The chest shells of a robot hang on its column by cross bars, one 950 mm and one 1,020 mm above the floor. I want the same piece at both heights, so 200 a year.

Take the bar's middle as datum. The two rails are centred 70 mm to each side, 20 mm wide, with a slot for M5 nuts. Each also has a 4 mm pin standing out, 5 mm above the datum and 9 mm above the M5 screw, which sets the height. The shells have blocks for M4 screws, 157 mm out at the lower bar and 154 mm at the upper. At the upper bar, blocks of both shells clamp it, with 4 mm between their faces; at the lower one, only the front shell is screwed on. The shells' inner walls are 176 and 173 mm out.

A pull on a shell can reach about 50 N, fore or aft, at one end; beyond that the robot tips.

One flat strip must fit two shell widths and find its height on two pins. It is laser-cut from 4 mm S235, the thickness that the blocks leave, and zinc plated.

At 338 mm long it stays 4 mm clear of the narrower shell. The end slots are 13 × 4.5 mm, centred 156 mm out. An M4 screw can sit anywhere from 152 to 160 mm, which takes in both positions.

The pin slots are 4.2 mm high, so they hold the height closely. They are 6 mm long, so that a small error in the rails' spacing doesn't stop the bar going on. The M5 screws pass through 5.5 mm holes 9 mm lower.

The weakest section is at the rail, where hole and slot leave 12.3 of the 22 mm width. There 50 N × 87 mm, out to the lower bar's screw, = 4.35 N·m gives 133 MPa, against a yield of 235.

The model, in CadQuery:

```python
"""Chest bar, drawn lying flat: y points up on the robot, and the face at z = 0 lies against the rails."""

import cadquery as cq


def pair(x, y=0):
    return [(x, y), (-x, y)]


CLEAR = {2: 2.4, 2.5: 2.9, 3: 3.4, 4: 4.5, 5: 5.5, 6: 6.6}
BAR_T = 4
BAR_W = 22
BAR_LENGTHS = (310, 338)
BAR_SLOT = 13
BAR_SCREW_UP, BAR_PIN_UP = -4, 5
RAIL_PIN_HOLE = 4.2
RAIL_PIN_SLOT = 6
RAIL_X = 70

length = BAR_LENGTHS[1]

bar = (
    cq.Workplane("XY")
    .box(length, BAR_W, BAR_T, centered=(True, True, False))
    .edges("|Z")
    .fillet(6)
)

holes = (
    cq.Workplane("XY")
    .pushPoints(pair(RAIL_X, BAR_SCREW_UP))
    .circle(CLEAR[5] / 2)
    .extrude(BAR_T)
)

# over both rails
pin_slots = (
    cq.Workplane("XY")
    .pushPoints(pair(RAIL_X, BAR_PIN_UP))
    .slot2D(RAIL_PIN_SLOT, RAIL_PIN_HOLE)
    .extrude(BAR_T)
)

end_slots = (
    cq.Workplane("XY")
    .pushPoints(pair(length / 2 - BAR_SLOT))
    .slot2D(BAR_SLOT, CLEAR[4])
    .extrude(BAR_T)
)

result = bar.cut(holes).cut(pin_slots).cut(end_slots)
```
